- Last link of a robotic ring finger, where the closing and the opening line end.
- Datum: its joint's pin; x to the fingertip, z to the palm side.
- Fork behind: gap 7.4 mm; lugs round at 5.2 mm on the palm side, square on the back and ending at x = 5.2. The 3 mm pin is tight in the fork.
- The fork's link brings two 0.8 mm lines in passages 3.2 mm wide, which reach z = 4.2 and z = −5.3.
- A hollow tip cap, 15 mm across, is glued on in front with a loose key of 8 by 2.6 by 4 mm. It has room for 3 mm knots. The fingertip is at x = 25.5.
- Closing line: up to 108 N. Tip load: 1.5 N.
- Range: 0 to 90° toward the palm. Both lines should need nearly the same travel.
- 20 a year.

Each line ends in a knot behind which it can't slip: it passes a 1.2 mm hole in a 3 mm front wall, and the knot bears on that wall. A 3 mm knot has 5.9 mm² there, so 108 N presses with 18 N/mm². The link is therefore printed solid, in PLA, standing on its front face.

The tongue is 6.8 mm wide, 0.3 mm a side less than the fork. Its hole is drilled to 3.2 mm, to turn freely on the pin.

A slot lets the lines lie on the tongue's core. The closing line cuts the corner of a bent joint while the opening line goes round it. So I put the closing line 3.8 mm from the pin and the opening line 4.6 mm, which brings their travels close together.

On the back, shoulders at x = 5.5 meet the fork's square ends and stop backward bending. The body is 14.2 mm across, and its glued face lies at x = 9.7.

The part in build123d (millimetres):

```python
"""Ring end link."""

from typing import NamedTuple
from build123d import *

ADD = Mode.ADD
CUT = Mode.SUBTRACT
FAR = 400  # past every piece
PLAY = 0.3  # a side, between prints that move
GLUE_GAP = 0.15  # a side, round a glued spigot
LEAD = 0.4
TONGUE_HOLE = 3.2
LINE_D = 0.8  # 200 lb braid


class Digit(NamedTuple):
    name: str
    knuckle: tuple  # middle of the first pin
    heading: float  # from x toward y
    links: tuple  # pin to pin, and last pin to tip
    width: float  # at the thickest place of the first link
    pins: tuple  # lengths
    stand_off: float  # from the face that carries it to the first pin
    bevel: float  # of that face's palm-side edge
    roll: float = 0


RING = Digit("Ring", (101, -31.5, -1), -6.5, (34, 23, 25.5), 18, (18, 18, 16), 8, 1.5)
THUMB = Digit("Thumb", (54.5, 55, -0.5), 52.5, (33.5, 26), 22.5, (24, 24), 12.5, 0, 15)
LUG_R, KNUCKLE_R = 0.29, 0.38  # of the fork lugs and small tongues; of the knuckle's tongue
TONGUE_W = (0.44, 0.42, 0.38)  # knuckle, middle and end joint
END_GIRTH, THUMB_END_GIRTH = 0.79, 0.87
FIRST_BACK, SECOND_BACK = 0.41, 0.37  # flats on the back
FIRST_SEAM, SECOND_SEAM, CAP_SEAM = 0.42, 0.46, 0.38
SLOT_W, PASSAGE_IN = 3.2, 2.4  # tendon slot; inner side of the two passages
KNUCKLE_ARM, CLOSING_ARM = 6, 0.21  # from pin to line: at a knuckle, at most; of the closing line at the small joints, as a share of the width
HEADROOM = {1: LINE_D / 2, -1: 0.7}  # from the closing and the opening line to the outer side of its passage
KEY_W, KEY_H, KEY_L = 8, 2.6, 4  # glued key between the halves of a link
ANCHOR_T = 3
ANCHOR_HOLE = 1.2


def side(at):
    """The x-z plane of a place; its normal is -y."""
    return Plane(at * Plane.XZ.location)


def raise_sketch(sketch, plane, start, end, mode=ADD):
    """Extrudes a flat sketch on a plane, from one offset to another."""
    return extrude(plane.offset(start).location * sketch, end - start, dir=plane.z_dir, mode=mode)


def slab(plane, corners, start, end, mode=ADD):
    """Extrudes a polygon; a corner's third number is its radius."""
    with BuildSketch() as outline:
        Polygon(*(corner[:2] for corner in corners), align=None)
        for u, v, radius in (corner for corner in corners if len(corner) > 2):
            fillet(outline.vertices().sort_by_distance((u, v, 0))[0], radius)
    return raise_sketch(outline.sketch, plane, start, end, mode)


def block(xs, ys, zs, mode=ADD, at=Location()):
    with Locations(at * Pos(sum(xs) / 2, sum(ys) / 2, sum(zs) / 2)):
        Box(*(abs(b - a) for a, b in (xs, ys, zs)), mode=mode)


def turned(start, along, steps, mode=ADD):
    """A round feature from its steps (distance along the axis, diameter)."""
    across = Plane(origin=start, z_dir=along).x_dir
    with BuildSketch(Plane(origin=start, x_dir=along, z_dir=across)) as profile:
        Polygon((steps[0][0], 0), *((s, d / 2) for s, d in steps), (steps[-1][0], 0), align=None)
    revolve(profile.sketch, Axis(start, along), mode=mode)


def rod(start, along, d, length, mode=ADD):
    with Locations(Plane(origin=start, z_dir=along)):
        Cylinder(d / 2, length, align=(Align.CENTER, Align.CENTER, Align.MIN), mode=mode)


def tongue_width(digit, k):
    return round(TONGUE_W[k] * digit.width, 1)


def lug_r(digit):
    return round(LUG_R * digit.width, 1)


def knuckle_r(digit):
    return round(KNUCKLE_R * digit.width, 1)


def line_z(digit, k, row):
    """Where a line passes a digit's k-th pin. row: 1 closing line, -1 opening line. The closing line cuts the corner of a bent joint, and the
    opening line goes round it; so at the small joints the opening line lies further out, and both need nearly the same travel."""
    if k == 0:
        return row * min(knuckle_r(digit) - 1.2, KNUCKLE_ARM)
    return round(CLOSING_ARM * digit.width, 1) if row > 0 else 0.6 - lug_r(digit)


def passage_z(digit, k, row):
    """The outer side of a line's passage beside the k-th pin."""
    return line_z(digit, k, row) + row * HEADROOM[row]


def pin_bore(at, width):
    across = side(at).z_dir
    ends = TONGUE_HOLE + 2 * LEAD
    turned(at.position, across, ((-width / 2 - 0.1, ends), (LEAD - 0.1 - width / 2, TONGUE_HOLE), (width / 2 + 0.1 - LEAD, TONGUE_HOLE), (width / 2 + 0.1, ends)), CUT)


def tongue(digit, k):
    """Cuts the slotted tongue of a small joint, round the origin of a link that lies toward +x. Each line lies on its half of the core."""
    r, width, back = lug_r(digit), tongue_width(digit, k), passage_z(digit, k, -1)
    with BuildSketch() as beyond:
        Polygon((0, 0), (0, r), (3 * r, 2.1 * r), (-2 * r, 2.1 * r), (-2 * r, -3 * r), (-r, -3 * r), (-r, 0), align=None)
        Circle(r, mode=CUT)
    raise_sketch(beyond.sketch, Plane.XZ, -3 * r, 3 * r, CUT)
    shoulder = r + PLAY
    cheek = ((-2 * r, -3 * r), (shoulder, -3 * r), (shoulder, r / 2), (shoulder + 0.9 * r, 2 * r), (-2 * r, 2 * r))
    for hand in (1, -1):
        slab(Plane.XZ, cheek, hand * width / 2, hand * 3 * r, CUT)
    with BuildSketch() as slot:
        Polygon((-2 * r, back), (0.8 * r, back), (0.8 * r, 2 * r), (-2 * r, 2 * r), align=None)
        Circle(-line_z(digit, k, -1) - LINE_D / 2, mode=CUT)
        Polygon((-2 * r, 0), (0.8 * r, 0), (0.8 * r, 2 * r), (-2 * r, 2 * r), align=None)
        Circle(line_z(digit, k, 1) - LINE_D / 2, mode=CUT)
        Rectangle(2 * r, 2 * PASSAGE_IN, align=(Align.MIN, Align.CENTER), mode=CUT)
    raise_sketch(slot.sketch, Plane.XZ, -SLOT_W / 2, SLOT_W / 2, CUT)
    pin_bore(Location(), width)


def passages(digit, start, end, at=Location()):
    """One for the closing line on the palm side, one for the opening line on the back. Each end is an x, and the number of the joint there."""
    for row in (1, -1):
        outer = [(x, passage_z(digit, k, row)) for x, k in (start, end)]
        slab(side(at), (*outer, (end[0], row * PASSAGE_IN), (start[0], row * PASSAGE_IN)), -SLOT_W / 2, SLOT_W / 2, CUT)


def key_pocket(x):
    """Takes half of a key, on whichever side of the glued face at x the piece lies."""
    w, h, deep = KEY_W / 2 + GLUE_GAP, KEY_H / 2 + GLUE_GAP, KEY_L / 2 + GLUE_GAP
    block((x - deep, x + deep), (-w, w), (-h, h), CUT)


def seam(digit, k):
    """From a link's pin to its glued face."""
    share = CAP_SEAM if k == len(digit.links) - 1 else (FIRST_SEAM, SECOND_SEAM)[k]
    return round(share * digit.links[k], 1)


def end_sizes(digit):
    """Diameter of the end link, and its length from the pin."""
    return round((THUMB_END_GIRTH if digit is THUMB else END_GIRTH) * digit.width, 1), seam(digit, len(digit.links) - 1)


def anchor_z(digit, row):
    return passage_z(digit, 1, row) - row * (ANCHOR_HOLE / 2 + 0.1)


digit = RING

(d, length), r, w, k = end_sizes(digit), lug_r(digit), digit.width, len(digit.links) - 1
with BuildPart() as link:
    rod((-r - 1, 0, 0), (1, 0, 0), d, length + r + 1)
    block((-FAR, FAR), (-w, w), (-w, -(FIRST_BACK if digit is THUMB else SECOND_BACK) * w), CUT)
    tongue(digit, k)
    passages(digit, (0.7 * r, k), (length - ANCHOR_T, k))
    for row in (1, -1):
        rod((length, 0, anchor_z(digit, row)), (-1, 0, 0), ANCHOR_HOLE, ANCHOR_T, CUT)
    key_pocket(length)

result = link.part
```
